Our cabinet doors have a bought key lock in the middle of the leaf, and it has to shoot something into the frame rail above. Design that link.

Heights count from the lock's middle. The lock's slider has a flat back, 14 wide, with two M4 threads at 15 above and below the middle. It moves up 10 mm to lock. The door's top flange lies between 253.7 and 255.2, with an 8.5 mm hole; the rail's underside is at 257.6, with a 9 mm hole through a 3 mm wall. Both holes are centred 1.5 mm behind the slider's back. The tip must never drop out of the flange.

Somebody will tug at a locked door: take 300 N outward at the tip. Two doors a machine, so 24 a year.

A flat strip does it: 3.04 mm stainless 304, laser-cut, with no bend and no coating to rub off in the holes. Half its thickness puts it on the centre of both holes.

The body is 14 wide, like the slider, and takes two M4 screws in 4.5 mm holes. It ends at 251.2 when locked, 2.5 mm under the flange. From there a 7 mm tip goes on; its corners measure 7.6 across, so it passes the 8.5 mm hole.

Locked, the tip reaches 265.7, 8.1 mm past the rail's underside and well through the wall. Drawn back, it stands at 255.7: still through the flange, and 1.9 mm clear of the rail.

300 N acts about 4.7 mm from the flange. 300 × 4.7 / (7 × 3.04² / 6) is 130 MPa, under the yield of 304.

CAD program (build123d, mm):

```python
"""Lock bolt. Its origin is the middle of the lock; drawn back, its tip still lies in the door's flange."""

from build123d import *

UP = (0, 0, 1)


def both(v):
    return (-v, v)


def grid(xs, ys):
    return [(x, y) for x in xs for y in ys]


def on(points, z):
    return [(x, y, z) for x, y in points]


GA11 = 3.04
IN1_2 = 12.7
IN3_4 = 19.05
CLEAR = {3: 3.4, 4: 4.5, 5: 5.5, 6: 6.6, 8: 9, 10: 11, 12: 13.5, 16: 17.5}  # ISO 273, medium
WASHER_T = 1.6
Z_FRAME, Z_TABLE, TABLE_T = 115, 750, IN3_4
Z_UNDER = Z_TABLE - TABLE_T
RAIL = 44.45
PAD_T = IN1_2
Z_LOW_RAIL, Z_TOP_RAIL = Z_FRAME + RAIL / 2, Z_UNDER - PAD_T - RAIL / 2
BAY_H = Z_TOP_RAIL - Z_LOW_RAIL - RAIL
DOOR_PLAY = 0.8  # in height, for the welded frame's tolerance
PANEL_H = BAY_H - 2 * WASHER_T - DOOR_PLAY
LOCK_THROW = 10
LOCK_SCREWS = grid((0,), both(15))
BOLT_W = 14
BOLT_TIP = 7
HIGH = (Align.CENTER, Align.CENTER, Align.MAX)


def facing(points, way):
    return Locations(*[Plane(point, z_dir=way).location for point in points])


def holes(points, way, d, depth):
    """Holes into a face that looks along way. A tapped hole is drawn at its thread's size."""
    with facing(points, way):
        Cylinder(d / 2, depth, align=HIGH, mode=Mode.SUBTRACT)


def plate(xs, ys, t, corner=2):
    with BuildSketch() as outline:
        with Locations((sum(xs) / 2, sum(ys) / 2)):
            RectangleRounded(xs[1] - xs[0], ys[1] - ys[0], corner)
    extrude(outline.sketch, amount=t)


tip = PANEL_H / 2 + LOCK_THROW + 0.5
with BuildPart() as bolt:
    plate(both(BOLT_W / 2), (-24, PANEL_H / 2 - 4), GA11)
    plate(both(BOLT_TIP / 2), (0, tip), GA11, 3)
    holes(on(LOCK_SCREWS, GA11), UP, CLEAR[4], GA11)

result = bolt.part
```
